This is the forearm's body in a palletizing robot, between an elbow fitting and a wrist sleeve. Origin on the elbow axis: x to the wrist, −y the arm's back, z along the axis.

- Elbow fitting: round lands, 380 mm at z −74 to −32 and 330 mm at z 64 to 110. Torque 11 kN m peak from the drive, 15.2 kN m from its brake.
- Wrist sleeve: 88 mm outside, at x 1,350, between fork cheeks at z ±58. It carries 240 kg.
- Stop pin: 60 mm foot with an M16 screw, on z −75, 260 mm from the axis, 15° toward the back. Hit with 50 kN square to that radius, 32 mm above its foot.
- A buffer hits with 50 kN at 260 mm radius, z 100, 105° toward the back.
- Hose rail: two M8 at x 150 and 330, y −214. Two hose clips on the −z side.
- Oil drain in the fitting at +y, z 91.
- Neighbours: the lower arm at z −130, with two buffer blocks that reach z −84.5 at 234 to 304 mm radius and come under the forearm at the ends of its travel; the elbow plate at z 130, and at z 115 within 185 mm radius, with a buffer block that reaches z 77.5 at 234 to 304 mm radius and passes round the root.
- Light; 300 a year.

The arm tapers from a 420 mm root to a 114 mm tip, as the bending does. It is hollow, with walls of about 10 mm. The 240 kg bend it with about 10 MPa, highest some 800 mm out, so thinner walls would serve; 10 mm is what a sand casting of this length fills reliably. A356 keeps it light, and one core forms the inside.

The fittings are bonded into bored lands with 0.1 mm of adhesive all round. At the brake's 15.2 kN m the large land alone would see about 1.6 MPa of shear. Four reamed 16 mm holes take pins that back up the bond.

The stop pin's 50 kN make 1.6 kN m at its foot, too much for a thin wall. A 78 mm high boss takes the thread, blind, and a rib 16 mm thick and 70 mm high carries the moment to back and belly, at an estimated 80 MPa, still to be tested. A lug on the root meets the other buffer. A 13.5 mm hole uncovers the drain.

The model, in CadQuery:

```python
"""Forearm shell."""

import math
import cadquery as cq

FOREARM = 1350
STOCK = 3  # left on cast faces that are machined
DRAFT = 0.03  # slope of cast walls, 1.7 degrees
LEAD_IN = 0.8
EDGE_BREAK = 0.5
BREAK_RUN_OUT = 0.4  # the chamfer mill's point runs so far beside the edge
PITCH = {3: 0.5, 4: 0.7, 5: 0.8, 6: 1, 8: 1.25, 10: 1.5, 12: 1.75, 16: 2, 20: 2.5, 24: 3}
TAP_DRILL = {3: 2.5, 4: 3.3, 5: 4.2, 6: 5, 8: 6.8, 10: 8.5, 12: 10.2, 16: 14, 20: 17.5, 24: 21}
CLEAR = {3: 3.4, 4: 4.5, 5: 5.5, 6: 6.6, 8: 9, 10: 11, 12: 13.5, 16: 17.5, 20: 22, 24: 26}
PIN_SUNK = 5
ELBOW_PIN_PAD = 30
PIN_FOOT, PIN_PILOT = 60, (32, 10)
PIN_RIB_T, PIN_RIB_H, PIN_BOSS_H = 16, 70, 78  # rib and boss inside the forearm, from the pin's seat
ELBOW_STOP = (260, -15, (-39, 151))
LEVEL_STOP, LEVEL_LIMIT = (260, None, (55,)), 160
ROOT_FAR, ROOT_NEAR, ROOT_R = -80, 110, 208
ROOT_LANDS = (380, 330)
ROOT_RIM = 6
BOND = 0.2
FOREARM_WALL = 9
RING_Z = 122
WRIST_LUG = 55
EYE_R = 55
SLEEVE_D = 88
RAIL_Y = -214
SIDE = cq.Location((0, 0, 0), (1, 0, 0), 90)  # turns z to -y, the back
UPRIGHT = cq.Location((0, 0, 0), (1, 0, 0), -90)  # turns z to +y, the belly
FLIP = cq.Location((0, 0, 0), (1, 0, 0), 180)
ALONG = cq.Location((0, 0, 0), (0, 1, 0), 90)  # z along a link
LIMB_SECTIONS = 16  # steps from row to row of a limb
QUARTER_POINTS = 24  # steps along a quarter of its section


def polar(radius, angle, centre=(0, 0)):
    return (centre[0] + radius * math.cos(math.radians(angle)), centre[1] + radius * math.sin(math.radians(angle)))


def lift(z):
    return cq.Location((0, 0, z))


def swing(angle):
    return cq.Location((0, 0, 0), (0, 0, 1), angle)


def outline(corners):
    """A closed wire through corners (x, y) or (x, y, radius)."""
    points, ends, edges = [cq.Vector(c[0], c[1], 0) for c in corners], [], []
    for k, (corner, p) in enumerate(zip(corners, points)):
        a, b = (points[k - 1] - p).normalized(), (points[(k + 1) % len(points)] - p).normalized()
        r, half = corner[2] if len(corner) > 2 else 0, a.getAngle(b) / 2
        if r:
            run = r / math.tan(half)
            ends.append((p + a * run, p + (a + b).normalized() * (r / math.sin(half) - r), p + b * run))
        else:
            ends.append((p,))
    for k, end in enumerate(ends):
        edges.append(cq.Edge.makeLine(ends[k - 1][-1], end[0]))
        if len(end) > 1:
            edges.append(cq.Edge.makeThreePointArc(*end))
    return cq.Wire.assembleEdges(edges)


def turned(profile, at=cq.Location()):
    """The half section (r, z[, radius]) revolved about z."""
    face = cq.Face.makeFromWires(outline(profile)).moved(SIDE)
    return cq.Solid.revolve(face, 360, cq.Vector(0, 0, 0), cq.Vector(0, 0, 1)).moved(at)


def rectangle(w, h, radius=0, centre=(0, 0)):
    return [(centre[0] + x * w / 2, centre[1] + y * h / 2, radius) for x, y in ((-1, -1), (1, -1), (1, 1), (-1, 1))]


def boss(at, r, z0, z1, edge=3):
    """A cast boss of radius r at its end z1, with draft back to z0."""
    return turned([(0, z0), (r + DRAFT * abs(z1 - z0), z0), (r, z1, edge), (0, z1)], at)


def side_boss(at, r, z0, z1):
    """A cast boss that lies in the parting; its end is a flat cone, for draft."""
    return turned([(0, z0), (r, z0), (r, z1 - 1.5), (0, z1)], at)


def barrel(at, r, z0, parting, z1, edge=5):
    """A cast eye of radius r on the parting, with draft both ways."""
    return turned([(0, z0), (r - DRAFT * (parting - z0), z0, edge), (r, parting), (r - DRAFT * (z1 - parting), z1, edge), (0, z1)], at)


def inset(corners, by):
    """The corners of the outline that lies so far inside."""
    points, out = [cq.Vector(c[0], c[1], 0) for c in corners], []
    hand = math.copysign(1, sum(points[k - 1].cross(p).z for k, p in enumerate(points)))
    for k, (corner, p) in enumerate(zip(corners, points)):
        a, b = (p - points[k - 1]).normalized(), (points[(k + 1) % len(points)] - p).normalized()
        q = p + cq.Vector(0, 0, hand).cross(a + b) * (by / (1 + a.dot(b)))
        out.append((q.x, q.y, corner[2] - by * math.copysign(1, hand * a.cross(b).z) if corner[2:] and corner[2] else 0))
    return out


def drafted(corners, z0, z1, edge, slope=DRAFT):
    """The outline at z0, extruded up to z1 with draft, and rounded there."""
    wires = [outline(corners).moved(lift(z0)), outline(inset(corners, slope * (z1 - z0))).moved(lift(z1))]
    return cq.Workplane(obj=cq.Solid.makeLoft(wires, True)).faces(">Z").edges().fillet(edge).val()


def conic(a, b, c, weight):
    """The conic from a to c whose end tangents meet in b."""
    steps = [k / QUARTER_POINTS for k in range(QUARTER_POINTS + 1)]
    points = []
    for t in steps:
        p, q, r = (1 - t) ** 2, 2 * weight * t * (1 - t), t ** 2
        points.append((a * p + b * q + c * r) * (1 / (p + q + r)))
    return cq.Edge.makeSpline(points, tangents=[(b - a) * (2 * weight), (c - b) * (2 * weight)], parameters=steps, scale=False)


def limb(rows, wall=0):
    """A smooth solid lofted along X through rows (x, y0, y1, z0, z1, n, mid). A section is four conic quarters,
    widest at mid and with draft both ways; n: 2 an ellipse, 7 nearly square. With wall: the room inside."""
    rows = [(r[0], r[1] + wall, r[2] - wall, r[3] + wall, r[4] - wall, r[5], r[6]) for r in rows]
    rates = [[(v - u) / (b[0] - a[0]) for u, v in zip(a, b)] for a, b in zip(rows, rows[1:])]
    slopes = [rates[0], *([2 * p * q / (p + q) if p * q > 0 else 0 for p, q in zip(a, b)] for a, b in zip(rates, rates[1:])), rates[-1]]
    quarters = ((1, 3, 1), (2, 3, -1), (2, 4, 1), (1, 4, -1))  # side, end and sense around the section

    def poles(row, side, end):
        x, middle, mid = row[0], (row[1] + row[2]) / 2, row[6]
        corner = row[side] + math.copysign(DRAFT * (row[end] - mid), middle - row[side])
        return cq.Vector(x, row[side], mid), cq.Vector(x, corner, row[end]), cq.Vector(x, middle, row[end])

    def weight(row):
        full = 2 ** (-1 / row[5])
        return (full - 0.5) / (1 - full)

    def section(span, u):
        shares = [(1 - u) ** 3, 3 * u * (1 - u) ** 2, 3 * u ** 2 * (1 - u), u ** 3]
        weighted = [s * weight(row) for s, row in zip(shares, span)]
        total = sum(weighted)
        edges = []
        for side, end, way in quarters:
            nets = [poles(row, side, end) for row in span]
            a = sum((net[0] * s for net, s in zip(nets, shares)), cq.Vector(0, 0, 0))
            b = sum((net[1] * (s / total) for net, s in zip(nets, weighted)), cq.Vector(0, 0, 0))
            c = sum((net[2] * s for net, s in zip(nets, shares)), cq.Vector(0, 0, 0))
            first, corner, last = (a, b, c)[::way]
            edges.append(conic(first, corner, last, total))
        return cq.Wire.assembleEdges(edges)

    faces = []
    for a, b, p, q in zip(rows, rows[1:], slopes, slopes[1:]):
        third = (b[0] - a[0]) / 3
        span = (a, [u + third * s for u, s in zip(a, p)], [u - third * s for u, s in zip(b, q)], b)
        loft = cq.Solid.makeLoft([section(span, k / LIMB_SECTIONS) for k in range(LIMB_SECTIONS + 1)])
        # the flat ends between two spans are left out
        faces += [f for f in loft.Faces()
                  if f.geomType() != "PLANE" or min(abs(f.Center().x - row[0]) for row in (rows[0], rows[-1])) < 1]
    return cq.Solid.makeSolid(cq.Shell.makeShell(faces))


def tapped(spots, m, depth):
    r, deep = TAP_DRILL[m] / 2, depth + math.ceil(2 * PITCH[m])
    return [turned([(0, 0), (m / 2, 0), (m / 2, -depth), (r, -depth), (r, -deep), (0, -deep - 0.6 * r)], s) for s in spots]


def plain(spots, d, depth):
    return [turned([(0, 0), (d / 2, 0), (d / 2, -depth - 1), (0, -depth - 1 - 0.3 * d)], s) for s in spots]


def sunk(spots, d, high):
    return [turned([(0, 0), (d / 2, 0), (d / 2, high), (0, high)], s) for s in spots]


def reamed(spots, d, depth):
    drill, deep = d - 0.5, depth + 1
    return [turned([(0, 0), (d / 2, 0), (d / 2, -deep), (drill / 2, -deep), (0, -deep - 0.3 * drill)], s) for s in spots]


def edge_break(spot, d):
    """What an edge break takes off."""
    r, deep = d / 2, EDGE_BREAK + BREAK_RUN_OUT
    return turned([(r - deep, BREAK_RUN_OUT), (r + BREAK_RUN_OUT, -deep), (r + BREAK_RUN_OUT, BREAK_RUN_OUT)], spot)


def seat(spot, d, high, clear, fit=None):
    r, inner = d / 2, clear / 2
    outer = [(r, high - LEAD_IN), (r + LEAD_IN, high)] if fit == "bore" else [(r, high)]
    return turned([(inner, 0), (r, 0), *outer, (inner, high)], spot)


def stop_pin_holes(spot, thread=28):
    floor = spot * lift(-PIN_PILOT[1])
    return [*sunk([spot], PIN_FOOT + 4, PIN_SUNK + STOCK + 1), *sunk([floor], *PIN_PILOT), *tapped([floor], 16, thread)]


FOREARM_ROWS = [(20, -203, 200, -70, 106, 7, 0), (165, -196, 122, -70, 102, 7, 0), (298, -182, 54, -69, 92, 7, 0), (446, -168, 8, -66, 78, 6, 0),
                (610, -147, -6, -62, 66, 6, 0),
                (780, -118, -4, -57, 58, 5, 0), (935, -90, 6, -53, 53, 5, 0), (1110, -66, 24, -50, 50, 5, 0), (1250, -52, 42, -48, 48, 5, 0),
                (FOREARM, -48, 48, -47, 47, 5, 0)]
WRIST_PIVOT = cq.Location((FOREARM, 0, 0))
TIP_HALF = WRIST_LUG - 4
ELBOW_PIN = cq.Location((*polar(*ELBOW_STOP[:2]), ROOT_FAR + PIN_SUNK)) * FLIP
FOREARM_HOLDERS = [cq.Location((x, y, -66)) * swing(8) * FLIP for x, y in ((760, -62), (1080, -26))]
RAIL_POSTS = [cq.Location((x, RAIL_Y, 0)) * SIDE for x in (150, 330)]
ROOT_PIN = (16, 40, 3)  # ISO 8752: diameter, length, wall; the slot lies in the line of the load
ROOT_PINS = [swing(112.5 + 45 * k) * cq.Location((ROOT_R, 0, -52)) * ALONG for k in range(4)]
LEVEL_LUG = swing(LEVEL_STOP[2][0] - LEVEL_LIMIT)  # its face meets the elbow plate's buffer
LEVEL_LUG_OUTLINE = [(196, -3, 6), (290, -3, 8), (290, 26, 10), (168, 112, 6)]
ROOT_WALL = ROOT_R - ROOT_LANDS[0] / 2
DRAIN_M = 12
DRAIN_Z = 91
DRAIN_MOUTH = cq.Location((0, ROOT_R, DRAIN_Z)) * UPRIGHT
TIP_SIDES = [WRIST_PIVOT, WRIST_PIVOT * FLIP]
FOREARM_SEATS = [
    seat(lift(ROOT_FAR + ROOT_RIM) * FLIP, 2 * ROOT_R + 6, STOCK + 1, 360),  # root face
    seat(lift(-30) * FLIP, ROOT_LANDS[0] + BOND, -30 - ROOT_FAR - ROOT_RIM, 360, "bore"),  # far bond land
    seat(lift(68), ROOT_LANDS[1] + BOND, ROOT_NEAR - 67, 310),  # near bond land
    *(seat(side * lift(TIP_HALF), 122, STOCK + 1, 70) for side in TIP_SIDES),  # tip face
    *(seat(side * lift(-1), SLEEVE_D + BOND, TIP_HALF + 1, 70, "bore") for side in TIP_SIDES),  # tip bond land
    *(edge_break(side * lift(TIP_HALF), 2 * (EYE_R + 2 - DRAFT * TIP_HALF)) for side in TIP_SIDES),  # tip face
    edge_break(ELBOW_PIN, 2 * ELBOW_PIN_PAD),  # boss of the stop pin
]
FOREARM_HOLES = [*stop_pin_holes(ELBOW_PIN, 38), *sunk([*FOREARM_HOLDERS, *RAIL_POSTS], 38, STOCK + 1), *tapped([*FOREARM_HOLDERS, *RAIL_POSTS], 8, 16),
                 *reamed([s * lift(1) for s in ROOT_PINS], ROOT_PIN[0], ROOT_WALL + 2), *plain([DRAIN_MOUTH], CLEAR[DRAIN_M], ROOT_R - ROOT_LANDS[1] / 2)]


def forearm_bores():
    """The cored openings at root and tip."""
    return [turned([(0, -130), (183, -130), (187, -78), (187, -36), (196, -26, 4), (196, 66, 8), (162, 82), (162, ROOT_NEAR + 1), (159, 160), (0, 160)],
                   swing(180)),
            turned([(0, -100), (39, -100), (41, -56), (41, 56), (39, 100), (0, 100)], WRIST_PIVOT)]


def forearm_room():
    room = cq.Workplane(obj=limb(FOREARM_ROWS, FOREARM_WALL + 1))
    for bore in forearm_bores():
        room = room.union(bore)
    room = room.cut(boss(ELBOW_PIN * FLIP, 26, 0, PIN_BOSS_H, 6))
    for s in FOREARM_HOLDERS:
        room = room.cut(boss(s * FLIP, 14, 0, 32, 4))
    # rib that takes the stop pin's moment
    return room.cut(drafted(rectangle(PIN_RIB_T, 320), 0, PIN_RIB_H, 3).moved(ELBOW_PIN * FLIP))


def forearm_skin():
    skin = (
        cq.Workplane(obj=barrel(swing(180), ROOT_R + 2, ROOT_FAR + ROOT_RIM - STOCK, 0, ROOT_NEAR, 8))
        .union(limb(FOREARM_ROWS))
        .union(barrel(WRIST_PIVOT, EYE_R + 2, -TIP_HALF - STOCK, 0, TIP_HALF + STOCK, 3))
        .union(boss(ELBOW_PIN, ELBOW_PIN_PAD, -20, PIN_SUNK, 2))
        .union(drafted(LEVEL_LUG_OUTLINE, 0, RING_Z - 2, 2).moved(LEVEL_LUG))
    )
    for s in FOREARM_HOLDERS:
        skin = skin.union(boss(s, 17, -22, STOCK, 2))
    for s in RAIL_POSTS:
        skin = skin.union(side_boss(s, 17, -45, STOCK))
    return skin


shell = forearm_skin().cut(forearm_room())
for tool in [*FOREARM_SEATS, *FOREARM_HOLES]:
    shell = shell.cut(tool, clean=False)

result = shell
```
